In a robotic mower the cutter's motor sits in a round cup that moves up and down through the floor, and this flexible seal keeps wet clippings and hose water out of the dry room above. On the cup's axis, the upper seat is a flat rim from 52.6 to 55.6 mm radius, with its clamp screws' bosses starting at 58 mm. The lower seat, from 27 to 34.5 mm radius, travels from 29 to 69 mm below it. Both clamps close to 1.3 mm. The cup inside grows to 71.5 mm diameter, and the well outside has a bore of 105 mm. A mower has one, so 20,000 are made a year.

Between cup and well there are about 17 mm of radius, and the seal must stretch from 29 to 69 mm there. I fold a 1 mm wall of EPDM three times. EPDM stays supple outdoors and in the wet.

The folds run from about 38 to 48 mm radius, 2 mm clear of the cup and nearly 5 clear of the well. Along the wall there are about 78 mm, against some 70 needed at full stretch. It doesn't come taut, but the folds are nearly drawn out at the bottom, so that is the position for the endurance test.

Each end is a flat flange 1.6 mm thick, squeezed by 19% in its clamp. The upper one is 115 mm across and stays inside the screw bosses; the lower has a 55 mm hole. The piece is pressed round a core and stripped off it, which rubber this thin allows.

The part in CadQuery (millimetres):

```python
"""Bellows, drawn with the cup at its highest.

Z is the cup's axis and counts up from the lawn: the upper seat lies at z = 122, the lower one at z = 93.
"""

import cadquery as cq

CUP_Z = 93
WELL_R = 53
WELL_Z = 122
CLAMP_Z = 123.3
BELLOWS_R = (38, 51.5)
BELLOWS_FOLDS = 3


def tube(outer, bore, z0, z1):
    return cq.Workplane("XY", origin=(0, 0, z0)).circle(outer / 2).circle(bore / 2).extrude(z1 - z0)


def folded(path, thickness):
    """The corners of a bent strip whose one face follows path; the rubber lies on its left."""
    ways = [(cq.Vector(*b) - cq.Vector(*a)).normalized() for a, b in zip(path, path[1:])]
    far = []
    for point, u, v in zip(path, ways[:1] + ways, ways + ways[-1:]):
        other = cq.Vector(*point) + cq.Vector(-u.y - v.y, u.x + v.x) * (thickness / (1 + u.dot(v)))
        far.append((other.x, other.y))
    return path + far[::-1]


def between(r0, r1):
    """Selects the section's corners with a radius from r0 to r1."""
    return cq.selectors.BoxSelector((r0, 0, -1), (r1, 2 * WELL_Z, 1))


CLAMP_GAP = CLAMP_Z - WELL_Z

inner, outer = BELLOWS_R
top, bottom, steps = WELL_Z + 0.15, CUP_Z - 0.15, 2 * BELLOWS_FOLDS + 1
path = [(outer + 2, top)] + [((inner - 0.6, outer + 0.6)[k % 2], top - (top - bottom) * (k + 1) / (steps + 0.6)) for k in range(steps - 1)] + [(inner - 3, bottom)]
corners = folded(path[::-1], 1)

# Each bend is 0.5 inside and 1.5 outside; the strip's two ends stay sharp
section = (
    cq.Sketch()
    .polygon(corners + corners[:1])
    .vertices(between(inner - 1, outer - 1))
    .fillet(0.5)
    .reset()
    .vertices(between(0, inner - 4) + between(outer, outer + 1))
    .fillet(1.5)
    .reset()
)

bellows = (
    cq.Workplane("XZ")
    .placeSketch(section)
    .revolve(360, (0, 0, 0), (0, 1, 0))
    .union(tube(2 * WELL_R + 9, 2 * outer - 2, WELL_Z - 0.15, CLAMP_Z + 0.15))
    .union(tube(2 * inner + 1, 55, CUP_Z - CLAMP_GAP - 0.15, CUP_Z + 0.15))
)

result = bellows
```
